This is the housing of a motor's detachable 200 V plug, which turns a 5.5 to 6.5 mm cable from the upright contacts to run flat along the motor, toward −X. The datum is the centre of its seat, Z up. A socket 7.8 × 14.8 mm rises 4.4 mm through the seat, and four M2 threads lie at X ±5.5, Y ±8.1. The contact carrier's head, 7.9 × 14.9 mm and cut back 0.7 at its −Y end, spans Z 4.6 to 6.6; its latch has a 2 mm wide barb, 8.6 to 9.8 up, that stands 0.5 mm out from X 3.85. A nut with M9 × 0.75 thread squeezes a rubber bush on the cable. Another cable, 6.5 mm thick, runs past at Y 13, Z 5.5. The top may reach Z 17. IP65 with a 1 mm rubber seal; 100,000 a year.

Insulation, a latch pocket and a threaded neck in one small piece call for moulding, in flame-retardant PBT-GF30. The mould parts at the seat; one slide from −X forms neck, bore and latch pocket in line. The thread is cut afterwards.

The hood is 11.2 × 17.8 mm and 13 high. Its base, 14.6 × 20.6 × 2.7 mm, carries the screws. Scallops in the corners let heads and driver reach them. The neighbouring cable clears the base by 0.7 mm, but the screw heads by only 0.15.

Inside, a flat matches the carrier's, so the contacts can't go in reversed, and the barb snaps into a pocket from which it can be pulled again. Above the carrier the room continues to 10.6 mm for the wires. The neck's axis is 7.1 mm up, its threaded end is 5 mm long and its bore 6.6 mm. Round the socket, a recess 0.8 mm deep squeezes the seal by a fifth.

The part in FreeCAD (millimetres):

```python
"""Power hood."""

import math
import FreeCAD as App
import Part
from FreeCAD import Vector

MOULD_DRAFT = 1
LONG_DRAFT = 0.55
LEAD_IN = 0.3
GASKET_T = 1
GASKET_GAP = 0.8
POWER_BASE, POWER_HOOD, POWER_AXIS = (14.6, 20.6, 2.7), (11.2, 17.8, 13), 7.1
POWER_SCREW_AT = [(x * 5.5, y * 8.1) for x in (-1, 1) for y in (-1, 1)]
POWER_NECK_D, POWER_SHOULDER, POWER_SCALLOP_R, CROWN_R = 9.4, -10.4, 2, 3
TONGUE_W, TONGUE_L = 4.4, 4
POCKET, POCKET_R, WIRE_ROOM, POCKET_H, CARRIER_TOP = (8.2, 15.2), 3.9, (7.9, 13.4), 10.6, 6.6
SHROUD_H = 4.4
SOCKET_PLAY = 0.2
KEY_FLAT = 0.7
CARRIER_PLAY = 0.2
BARB = 0.5
BARB_L = 1.2
BARB_W = 2
POWER_LATCH = (3.85, 8.6)
SEAL_HOLD = 0.1
GLAND_THREAD = 9
GLAND_L = 5
GLAND_BORE = 6.6
PLUG_HOLE_D = 2.3
UP = Vector(0, 0, 1)


def lean(depth, draft=MOULD_DRAFT):
    """How far a drafted wall moves in over that depth."""
    return depth * math.tan(math.radians(draft))


def joined(arcs):
    """A closed wire of the arcs, in order, with straight lines between them."""
    edges = []
    for arc, following in zip(arcs, arcs[1:] + arcs[:1]):
        edges += [arc, Part.makeLine(arc.Vertexes[-1].Point, following.Vertexes[0].Point)]
    return Part.Wire(edges)


def rounded(width, height, radius, inset=0, z=0):
    r = radius - inset
    x, y = width / 2 - radius, height / 2 - radius
    return joined([
        Part.makeCircle(r, Vector(x, y, z), UP, 0, 90),
        Part.makeCircle(r, Vector(-x, y, z), UP, 90, 180),
        Part.makeCircle(r, Vector(-x, -y, z), UP, 180, 270),
        Part.makeCircle(r, Vector(x, -y, z), UP, 270, 360),
    ])


def drafted(width, height, radius, z, depth, draft):
    """A rounded block that narrows upward."""
    return Part.makeLoft([
        rounded(width, height, radius, 0, z),
        rounded(width, height, radius, lean(depth, draft), z + depth),
    ], True, True)


def pocket_outline(inset, z=0):
    return rounded(*POCKET, POCKET_R, inset, z)


def gland_neck(shoulder, height):
    """The threaded neck of a plug, from its shoulder toward -X."""
    neck = Part.makeCylinder(GLAND_THREAD / 2, GLAND_L, Vector(shoulder, 0, height), Vector(-1, 0, 0))
    end = [e for e in neck.Edges if e.BoundBox.XMax < shoulder - GLAND_L + 0.01]
    return neck.makeChamfer(LEAD_IN, end)


def gland_bore(shoulder, height):
    depth = GLAND_L - shoulder
    return Part.makeCone(GLAND_BORE / 2, GLAND_BORE / 2 - lean(depth), depth,
                         Vector(-depth, 0, height), Vector(1, 0, 0))


def scallops(places, radius, z, height):
    """Room for the screw heads and their driver, open toward the corners."""
    room = []
    for x, y in places:
        middle = y * (1 + radius / abs(y))
        outlines = []
        for level, r in ((z, radius), (z + height, radius + lean(height))):
            outlines.append(joined([
                Part.makeCircle(r, Vector(x, middle + radius, level), UP, 0, 180),
                Part.makeCircle(r, Vector(x, middle - radius, level), UP, 180, 360),
            ]))
        room.append(Part.makeLoft(outlines, True, True))
    return room


def catch(back, barb):
    """The barb's pocket in a hood's rear wall, in line with the gland's bore."""
    floor, top = back + BARB + 0.1, barb + BARB_L + 0.05
    half = BARB_W / 2 + 0.15
    points = [(0, barb - 0.05), (back, barb - 0.05),
              (floor, barb + BARB * math.tan(math.radians(30))), (floor, top), (0, top)]
    section = Part.makePolygon([Vector(x, -half, z) for x, z in points + points[:1]])
    return Part.Face(section).extrude(Vector(0, 2 * half, 0))


def head_room(inset, z, height):
    """The carrier's head and its place in the hood, with a flat at the -Y end."""
    room = Part.Face(pocket_outline(inset, z)).extrude(Vector(0, 0, height))
    flat = Part.makeBox(POCKET[0], 2 * KEY_FLAT, height,
                        Vector(-POCKET[0] / 2, inset - POCKET[1] / 2 - KEY_FLAT, z))
    return room.cut(flat)


def power_room():
    head = SHROUD_H + CARRIER_PLAY
    room = drafted(*POCKET, POCKET_R, 0, head, MOULD_DRAFT / 2)
    room = room.fuse(head_room(lean(head, MOULD_DRAFT / 2), head, CARRIER_TOP - head))
    room = room.fuse(drafted(*WIRE_ROOM, POCKET_R - 0.5, CARRIER_TOP, POCKET_H - CARRIER_TOP, MOULD_DRAFT / 2))
    gasket = Part.Face(pocket_outline(SEAL_HOLD - SOCKET_PLAY - GASKET_T))
    return room.fuse(gasket.extrude(Vector(0, 0, GASKET_GAP))).removeSplitter()


length, width, height = POWER_HOOD
x, y, inset = length / 2, width / 2, lean(height, LONG_DRAFT)
# The wedge narrows along Y, so it is turned upright
hood = Part.makeWedge(-x, 0, -y, -y + inset, -x + inset, x, height, y, y - inset, x - inset)
hood.rotate(Vector(0, 0, 0), Vector(1, 0, 0), 90)
crown = [e for e in hood.Edges if e.BoundBox.ZMin > height - 0.01 and e.CenterOfMass.x > -1]
hood = hood.makeFillet(CROWN_R, crown)
for scallop in scallops(POWER_SCREW_AT, POWER_SCALLOP_R, 0, height):
    hood = hood.cut(scallop)
hood = hood.fuse(drafted(*POWER_BASE[:2], 1, 0, POWER_BASE[2], MOULD_DRAFT)).removeSplitter()

# Neck, with a stiffening tongue on top
hood = hood.fuse(Part.makeCone(POWER_NECK_D / 2 + lean(-POWER_SHOULDER), POWER_NECK_D / 2, -POWER_SHOULDER,
                               Vector(0, 0, POWER_AXIS), Vector(-1, 0, 0)))
root, reach = 0.3 - length / 2, TONGUE_L + 0.3
ends = []
for x, inset in ((root, 0), (root - reach, lean(reach))):
    side, top, bottom = TONGUE_W / 2 - inset, height - inset, height - 2.5 + inset
    ends.append(Part.makePolygon([
        Vector(x, -side, bottom), Vector(x, side, bottom),
        Vector(x, side, top), Vector(x, -side, top), Vector(x, -side, bottom),
    ]))
hood = hood.fuse(Part.makeLoft(ends, True, True))
hood = hood.fuse(gland_neck(POWER_SHOULDER, POWER_AXIS)).removeSplitter()
hood = hood.cut(power_room())
hood = hood.cut(catch(*POWER_LATCH))
hood = hood.cut(gland_bore(POWER_SHOULDER, POWER_AXIS))
for x, y in POWER_SCREW_AT:
    hood = hood.cut(Part.makeCylinder(PLUG_HOLE_D / 2, POWER_BASE[2], Vector(x, y, 0)))

result = hood.removeSplitter()
Part.show(result)
```
